This lid covers the battery of a small drone and completes its top. Users open it with a fingernail at the tail, before every battery change, so it should let go between 5 and 15 N and never by itself in flight.

Millimetres: x from the centreline, y toward the tail, z up. The body's top is at z 60 at (0, 30), curved 1300 in radius along and 330 across. The opening runs from y −56, where it is 48.7 wide with 11 mm corners, to the tail at y 88, where it is 51.7 wide. A ledge 1 mm below the surface supports the edge as far as y 70. It is 1.75 mm wide at the sides, and closes the front right across as far as y −37.6. Behind the ledge the opening goes down to a sill at z 53, with a notch for the fingernail at the tail, 16 wide and 1.6 deep. Two pockets, 5.6 wide at x ±10.5, lie under the front rim. At the tail there is a catch 14 wide, with its edge at y 85.8 and its underside at z 41. The battery's top is at z 56, as far as y 54. A circuit board ends at y 83.

We make 30,000 a year.

Frequent opening without tools suggests tongues at the front and one snap hook at the tail, all in a single PC-ABS moulding. Only the hook's barb needs a slide.

The two tongues are 5 mm wide and reach about 1.3 mm forward under the rim. The hook is 12 mm wide and 1.3 mm thick, and hangs free for about 12 mm. Its 0.8 mm barb strains the root by 1.5 × 1.3 × 0.8 / 12² = 1.1%, which PC-ABS stands repeatedly. The holding face slopes at 33°, so a pull releases it. I expect 6 to 13 N, to be tested.

Two ribs stiffen the hook's root. They stay 0.3 mm above the battery and deepen behind it. Two small stops drop behind the ledge's end, so the lid can't slide forward off its catch.

The skin is 1 mm thick at the edge and 0.92 mm inside the ledge, to save mass.

The part in CadQuery (millimetres):

```python
"""Lid."""

from math import radians, tan
import cadquery as cq

WALL = 1.0
LIGHT_WALL = 0.92
RIB_DRAFT = 0.6
GAP = 0.15
HALF_WIDTH, NOSE_Y, TAIL_Y, WAIST_Y = 33, -62, 88, 15
SIDE_R, NOSE_R, TAIL_R, NOSE_CORNER, TAIL_CORNER = 2500, 320, 260, 14, 21
TOP_Z, CROWN_Y, CROWN_ALONG_R, CROWN_ACROSS_R, TOP_EDGE_R, SIDE_DRAFT = 60, 30, 1300, 330, 3.5, 1.5
SEAM_Z = 39
LID_HALF = 24.1
LID_FLARE = 0.6
LID_FRONT_Y = -55.8
LID_FRONT_R = 150
LID_CORNER = 11
LID_SKIRT_Z, LEDGE, LEDGE_END_Y, TONGUE_X, TONGUE_HALF = 53, 1.5, 70, 10.5, 2.5
BRIDGE_END_Y = -37.6
BRIDGE_CORNER = 7
LID_RIB, LID_RIB_Y, LID_RIB_Z = 0.95, (5, 55, 60), (56.3, 53.6)  # two ribs stiffen the hook's root: shallow over the battery, deep behind it
CATCH_Y = 85.8
CATCH_Z = 41
HOOK_HALF = 6
HOOK_THICK = 1.3
HOOK_BARB = 0.8
RELEASE_ANGLE = 33  # the hook's holding face slopes so far, and lets go under about 8 N
BULKHEAD_Z = (29.4, 51)


def brick(x0, x1, y0, y1, z0, z1):
    return cq.Workplane("XY").box(x1 - x0, y1 - y0, z1 - z0, centered=False).translate((x0, y0, z0))


def plan(inset, z):
    """The body's outline from above: four flat arcs with round corners."""
    side_x = HALF_WIDTH - SIDE_R
    return (
        cq.Sketch()
        .push([(0, NOSE_Y + NOSE_R)])
        .circle(NOSE_R - inset)
        .push([(0, TAIL_Y - TAIL_R)])
        .circle(TAIL_R - inset, mode="i")
        .push([cq.Location((-side_x, WAIST_Y, 0), (0, 0, 1), 90)])
        .circle(SIDE_R - inset, mode="i")
        .push([cq.Location((side_x, WAIST_Y, 0), (0, 0, 1), 90)])
        .circle(SIDE_R - inset, mode="i")
        .reset()
        .vertices("<Y")
        .fillet(NOSE_CORNER - inset)
        .reset()
        .vertices(">Y")
        .fillet(TAIL_CORNER - inset)
        .reset()
        .moved(cq.Location((0, 0, z)))
    )


def crown(depth):
    """All that lies under the body's doubly curved top, lowered by depth."""
    half, top, r = HALF_WIDTH + 12, TOP_Z - depth, CROWN_ACROSS_R - depth
    drop = r - (r * r - half * half) ** 0.5
    axis_z = TOP_Z - CROWN_ALONG_R
    return (
        cq.Workplane("XZ", origin=(0, CROWN_Y, 0))
        .moveTo(-half, top - drop)
        .threePointArc((0, top), (half, top - drop))
        .line(0, -50)
        .line(-2 * half, 0)
        .close()
        .revolve(10, (0, axis_z), (1, axis_z))
        .rotate((0, CROWN_Y, axis_z), (1, CROWN_Y, axis_z), -5)
    )


def dome(inset):
    """The body above the seam, less inset all over."""
    outlines = [plan(inset + (z - SEAM_Z) * tan(radians(SIDE_DRAFT)), z) for z in (SEAM_Z - 2 * inset, TOP_Z + 1)]
    return (
        cq.Workplane("XY")
        .placeSketch(*outlines)
        .loft(ruled=True)
        .intersect(crown(inset))
        .faces(">Z")
        .edges()
        .fillet(TOP_EDGE_R - inset)
    )


def lid_half(y):
    return LID_HALF + (y - LID_FRONT_Y) * tan(radians(LID_FLARE))


def lid_prism(grow, z0=LID_SKIRT_Z):
    """The lid's outline from above, grown all round; it runs out over the tail."""
    corners = [(s * (lid_half(y) + grow), y) for s, y in ((-1, NOSE_Y), (1, NOSE_Y), (1, TAIL_Y + 5), (-1, TAIL_Y + 5))]
    outline = (
        cq.Sketch()
        .push([(0, LID_FRONT_Y + LID_FRONT_R)])
        .circle(LID_FRONT_R + grow)
        .reset()
        .polygon(corners + corners[:1], mode="i")
        .reset()
        .vertices("<Y")
        .fillet(LID_CORNER + grow)
        .reset()
    )
    return cq.Workplane("XY", origin=(0, 0, z0)).placeSketch(outline).extrude(TOP_Z + 3 - z0)


def tongue_slot():
    return brick(TONGUE_X - TONGUE_HALF, TONGUE_X + TONGUE_HALF, LID_FRONT_Y - 1.2, LID_FRONT_Y + 4, BULKHEAD_Z[1], TOP_Z + 1)


def make_under():
    """Snap hook with its ribs, guide ribs and tongues."""
    arm_y, foot = (CATCH_Y - 0.15 - HOOK_THICK, CATCH_Y - 0.15), CATCH_Z - 2.6

    def ramp(y):
        return (y, CATCH_Z - 0.03 - (y - CATCH_Y) * tan(radians(RELEASE_ANGLE)))

    tip = ramp(CATCH_Y + HOOK_BARB)
    hook = [(arm_y[0] + 0.1, foot), (arm_y[1], foot), (tip[0], tip[1] - 0.35), tip, ramp(arm_y[1]),
            (arm_y[1], LID_SKIRT_Z + 0.05), (TAIL_Y, LID_SKIRT_Z + 0.05), (TAIL_Y, TOP_Z), (arm_y[0] - 0.1, TOP_Z)]
    (start, fall, deep), (high, low) = LID_RIB_Y, LID_RIB_Z
    stop_y, stop_x = LEDGE_END_Y + 0.55, lid_half(LEDGE_END_Y) - 0.3
    spine = [(start - 12, TOP_Z - 1), (start, high), (fall, high), (deep, low), (arm_y[0] + 0.3, low), (arm_y[0] + 0.3, TOP_Z), (start - 12, TOP_Z)]
    stop = [(stop_y, TOP_Z), (stop_y, TOP_Z - 3.6), (stop_y + 0.7, TOP_Z - 4.6), (stop_y + 3.5, TOP_Z - 4.6), (stop_y + 3.6, TOP_Z)]

    # the hook's ribs widen toward the top
    x0, x1, lean = HOOK_HALF - 0.3 - LID_RIB, HOOK_HALF - 0.3, (TOP_Z - low) * tan(radians(RIB_DRAFT))
    drafted = (
        cq.Workplane("XZ")
        .polyline([(x0, low), (x1, low), (x1 + lean, TOP_Z), (x0 - lean, TOP_Z)])
        .close()
        .extrude(TAIL_Y, both=True)
    )
    side = cq.Workplane("YZ").polyline(spine).close().extrude(HOOK_HALF).intersect(drafted)

    # behind the ledge's end: the lid can't slide forward off its catch
    stops = (
        cq.Workplane("YZ", origin=(stop_x - WALL, 0, 0))
        .polyline(stop)
        .close()
        .extrude(WALL)
        .intersect(crown(WALL / 2))
        .mirror("YZ", union=True)
    )

    for y in (BRIDGE_END_Y + BRIDGE_CORNER + 2, LEDGE_END_Y - 8):
        x = lid_half(y) - LEDGE - 0.2
        side = side.union(brick(x - 0.95, x, y, y + 7, 50, TOP_Z).cut(crown(2.6)))

    side = side.union(tongue_slot().intersect(lid_prism(0)).cut(crown(2 * WALL)))
    tongues = tongue_slot().intersect(crown(WALL + GAP)).cut(crown(2 * WALL + GAP)).mirror("YZ", union=True)
    return (
        cq.Workplane("YZ")
        .polyline(hook)
        .close()
        .extrude(HOOK_HALF, both=True)
        .union(side.mirror("YZ", union=True))
        .intersect(dome(WALL / 2))
        .union(stops)
        .union(tongues)
    )


def make_lid():
    # lighter inside the ledge
    light = crown(LIGHT_WALL).intersect(lid_prism(-LEDGE - 0.5)).intersect(brick(-40, 40, LID_FRONT_Y + 5, LEDGE_END_Y, 40, 70))
    return (
        dome(0)
        .cut(dome(WALL))
        .cut(light)
        .intersect(lid_prism(0, LID_SKIRT_Z + 0.05))
        .union(make_under())
    )


result = make_lid()
```
